Extruded aluminium uprights hold valves and detectors beside a laboratory instrument, and their sawn tops are open and sharp. Seen from above and measured from its centre, the upright is a tube with 2.5 mm walls, 38 mm from left to right and 34 mm across, from the right-hand end of which a hook 13 mm wide runs 24 mm further out sideways, toward the bottom of the view, with corners rounded by 9 mm on that end's outer face and by 1.5 mm elsewhere; two plain 4.2 mm holes go down into it, 11 mm to either side of the centre in the direction in which the hook runs. Design the piece that closes the top: it carries no load beyond a knock or a leaning hand, buffer drips on it, and 1,000 are needed a year.

The cap has to hide a sawn end, so it copies the upright's outline exactly, hook and corner radii included, and looks like a continuation of it. It is 12 mm high and narrows by 1°, which is also the mould's draft.

At 1,000 a year an ABS moulding suits this odd outline better than cutting each cap. The inside is hollowed to a 1.2 mm wall, which limits sinking, though marks may show above the solid pegs.

Two pegs reach 6 mm below the rim into the upright's holes. They measure 4.15 mm at the rim and 4.04 mm at the tip, so they enter the 4.2 mm holes freely and place the cap, and glue holds it. No screw shows on top. A shallow groove, 0.4 mm deep, crosses the top face.

CAD program (CadQuery, mm):

```python
"""Upright cap."""

import math
import cadquery as cq


def tan(angle):
    return math.tan(math.radians(angle))


UPRIGHT = (38, 34)
UPRIGHT_HOOK = (13, 24)
UPRIGHT_PORTS = [(0, -11), (0, 11)]
CAP_THICK = 12


def boss(d, z0, z1, x, y, draft):
    """Round boss, d across at z0, which narrows toward z1 by its draft."""
    high = abs(z1 - z0)
    direction = cq.Vector(0, 0, 1 if z1 > z0 else -1)
    return cq.Workplane(obj=cq.Solid.makeCone(d / 2, d / 2 - high * tan(draft), high, cq.Vector(x, y, z0), direction))


def upright_outline():
    (long, wide), (hook, reach) = UPRIGHT, UPRIGHT_HOOK
    points = [(-long / 2, -wide / 2), (long / 2 - hook, -wide / 2), (long / 2 - hook, -wide / 2 - reach),
              (long / 2, -wide / 2 - reach), (long / 2, wide / 2), (-long / 2, wide / 2)]
    wire = cq.Wire.makePolygon([cq.Vector(x, y, 0) for x, y in points], close=True)
    wire = wire.fillet2D(9, [v for v in wire.Vertices() if v.X > long / 2 - 1])
    return wire.fillet2D(1.5, [v for v in wire.Vertices() if v.X < long / 2 - hook + 1])


def upright_cap_body(inset):
    profile = cq.Workplane("XY").newObject([upright_outline()]).toPending()
    if inset:
        profile = profile.offset2D(-inset, "intersection")
    return profile.extrude(CAP_THICK - inset, taper=1)


cap = upright_cap_body(0).cut(upright_cap_body(1.2))
for x, y in UPRIGHT_PORTS:
    cap = cap.union(boss(4.34, CAP_THICK - 1, -6, x, y, 0.5))

seam = UPRIGHT[0] / 2 - UPRIGHT_HOOK[0] - 3
groove = (
    cq.Workplane("XZ")
    .polyline([(seam - 0.6, CAP_THICK), (seam, CAP_THICK - 0.4), (seam + 0.6, CAP_THICK)])
    .close()
    .extrude(UPRIGHT[1], both=True)
)

result = cap.cut(groove)
```
